- Job: roof of a small robot's body and its sensor and power board, with arms at both sides that carry lamps, trimmers and forward-looking sensors.
- Datum: midway between the hip axes, x to the left, y to the rear.
- It rests on two walls at x = ±30. Screws M2.5 at x = ±24.7, y = −11 and 16.2.
- Below it, an upright controller has its micro-USB socket at x = 0, y = −20.7 to −18.1, to be reached from above.
- The head's plate is 1.6 thick, with its front at y = −13.4. Its tab is 8.4 wide and must be kept from tilting. The head's four pins, at 2.54 pitch, plug in at y = −9.2.
- A battery cover hangs below on two 1 mm pins at x = ±26.6, y = 2.6.
- Room: 145 wide, 75 deep.
- Load: a hand pressing with 50 N at the middle.
- Dry rooms. 3,000 a year.

One FR4 board, 1.6 thick, is roof and circuit together. The board house routes it to 131 × 57, so the curved outline needs no tool of its own.

The hand press bends it between the walls: 50 N × 60 mm / 4 = 750 N·mm. At the middle two slots leave 49.3 of the depth, so the stress is 36 MPa against about 300.

The front slot, 9 × 5.6, lies over the controller's USB socket. The one behind it, 9 × 2.1, is a mortise for the head's tab with 0.25 of play before and behind, so the tab and not the four pins stops the head from tilting.

The arms carry a lamp and a trimmer each on top and a forward-looking sensor below, clear of the walls. Microphone, light sensor and infrared receiver stand on top, where nothing but the head shades them. Each tip has two 3.4 holes.

The part in build123d (millimetres):

```python
"""Wing board."""

from build123d import *

PCB = 1.6
ROUTER_R = 0.5
M2_5_CLEAR = 2.9
TAB_X = 24.7
UPPER_TABS = (-11, 16.2)
SWITCH_TRAVEL = 4.7  # one pitch of its pins
HARNESS = [("VKEY", "#f08018"), ("VSW", "#f0f0f0"), *[("+5VL", "#d0281e")] * 2, *[("GND", "#202020")] * 4, *[("+5VR", "#8030a0")] * 2, ("SCL", "#e0d020"), ("SDA", "#2050c0")]
PH_WAYS = len(HARNESS)
PH_PITCH = 2
WING_FRONT, WING_REAR, WING_TIP = -27, 30, 65.5
WING_FRONT_X, WING_STEP, WING_TIP_Y, WING_REAR_X = 28.5, (43.5, -19.4), -4, 20
WING_ELBOW, WING_FLANK = (50, WING_STEP[1]), (55, 15.5)
TIP_HOLE_D, TIP_HOLES = 3.4, [(59.3, -2), (59.3, -10)]
USB_SLOT_W, USB_SLOT_FRONT, USB_SLOT_REAR = 9, -22.6, -17
MORTISE_PLAY = 0.25  # each side of the face's tab
LAMP_X = 47.7
LAMP_Y = -4
TRIMMER_X = 38.1
TRIMMER_Y = -6.5
SENSOR_D = 8
SENSOR_X = 36.3
SENSOR_Y = -15.4
SENSOR_EYES = 4.5
MIC_AT = (36.3, 4)
RECEIVER_AT = (-24.6, 24.5)
LDR_AT = (26, 24)
CELL_Y = sum(UPPER_TABS) / 2
POST_SPAN = 53.2
POST_PIN = 1
FACE_Y = -13.4
HEAD_PIN_Y = -9.2
PITCH = 2.54


def row(count, pitch, y=0.0):
    return [((k - (count - 1) / 2) * pitch, y) for k in range(count)]


LEADS = {
    "switch": (row(3, SWITCH_TRAVEL, 5.4), 1, 1.3),
    "header": (row(3, PITCH), 0.7, 1),
    "deck socket": (row(PH_WAYS, PH_PITCH), 0.5, 0.75),
    "lamp": (row(2, PITCH, 2), 0.6, 0.9),
    "trimmer": ([(-PITCH, 0), (0, PITCH), (PITCH, 0)], 0.5, 0.8),
    "sensor": (row(4, SENSOR_EYES / 2, SENSOR_D / 2 + 0.6), 0.5, 0.8),
    "microphone": (row(2, 2), 0.5, 0.8),
    "receiver": (row(3, 1.8), 0.45, 0.7),
    "light sensor": (row(2, 3.4), 0.5, 0.8),
    "posts": (row(2, POST_SPAN), POST_PIN, 1.3),
    "head socket": (row(4, PITCH), 0.7, 1),
}
SIDES = (1, -1)
ON_WING = {
    "lamp": [(s * LAMP_X, LAMP_Y, 0) for s in SIDES],
    "trimmer": [(s * TRIMMER_X, TRIMMER_Y, 0) for s in SIDES],
    "microphone": [(*MIC_AT, 0)],
    "receiver": [(*RECEIVER_AT, 0)],
    "light sensor": [(*LDR_AT, 0)],
    "head socket": [(0, HEAD_PIN_Y, 0)],
}
UNDER_WING = {
    "sensor": [(s * SENSOR_X, SENSOR_Y, 0) for s in SIDES],
    "posts": [(0, CELL_Y, 0)],
}


def seat(x, y, turn, z=0.0, under=False):
    return Pos(x, y, z) * Rot(0, 0, turn) * Rot(0, 180 * under, 0)


def lead_places(name, at):
    return [tuple((seat(*at) * Pos(*lead)).position)[:2] for lead in LEADS[name][0]]


def patch(x0, x1, y0, y1, radius=0.0):
    """A rectangle between its four edges."""
    with BuildSketch(mode=Mode.PRIVATE) as sketch:
        with Locations(((x0 + x1) / 2, (y0 + y1) / 2)):
            if radius:
                RectangleRounded(abs(x1 - x0), abs(y1 - y0), radius)
            else:
                Rectangle(abs(x1 - x0), abs(y1 - y0))
    return sketch.sketch


def lead_holes(*tables):
    with BuildSketch(mode=Mode.PRIVATE) as sketch:
        for table in tables:
            for name, seats in table.items():
                with Locations([place for at in seats for place in lead_places(name, at)]):
                    Circle(LEADS[name][2] / 2)
    return sketch.sketch


WING_SCREWS = [(s * TAB_X, y) for s in SIDES for y in UPPER_TABS]

shoulder = (WING_FRONT_X, WING_FRONT)
waist = (Vector(shoulder) + Vector(WING_STEP)) / 2
with BuildPart() as wing:
    with BuildSketch():
        with BuildLine():
            Line((0, WING_FRONT), shoulder)
            edge = TangentArc(shoulder, waist, tangent=(1, 0))
            TangentArc(waist, WING_STEP, tangent=edge % 1)
            Line(WING_STEP, WING_ELBOW)
            edge = TangentArc(WING_ELBOW, (WING_TIP, WING_TIP_Y), tangent=(1, 0))
            edge = TangentArc(edge @ 1, WING_FLANK, tangent=edge % 1)
            TangentArc(WING_FLANK, (WING_REAR_X, WING_REAR), tangent=edge % 1)
            Polyline((WING_REAR_X, WING_REAR), (0, WING_REAR), (0, WING_FRONT))
        make_face()
        with Locations(TIP_HOLES):
            Circle(TIP_HOLE_D / 2, mode=Mode.SUBTRACT)
        mirror(about=Plane.YZ)
        # An opening over the controller's USB socket, and the mortise that keeps the head from tilting.
        add(patch(-USB_SLOT_W / 2, USB_SLOT_W / 2, USB_SLOT_FRONT, USB_SLOT_REAR, ROUTER_R), mode=Mode.SUBTRACT)
        add(patch(-USB_SLOT_W / 2, USB_SLOT_W / 2, FACE_Y - MORTISE_PLAY, FACE_Y + PCB + MORTISE_PLAY, ROUTER_R), mode=Mode.SUBTRACT)
        with Locations(WING_SCREWS):
            Circle(M2_5_CLEAR / 2, mode=Mode.SUBTRACT)
        add(lead_holes(ON_WING, UNDER_WING), mode=Mode.SUBTRACT)
    extrude(amount=PCB)

result = wing.part
```
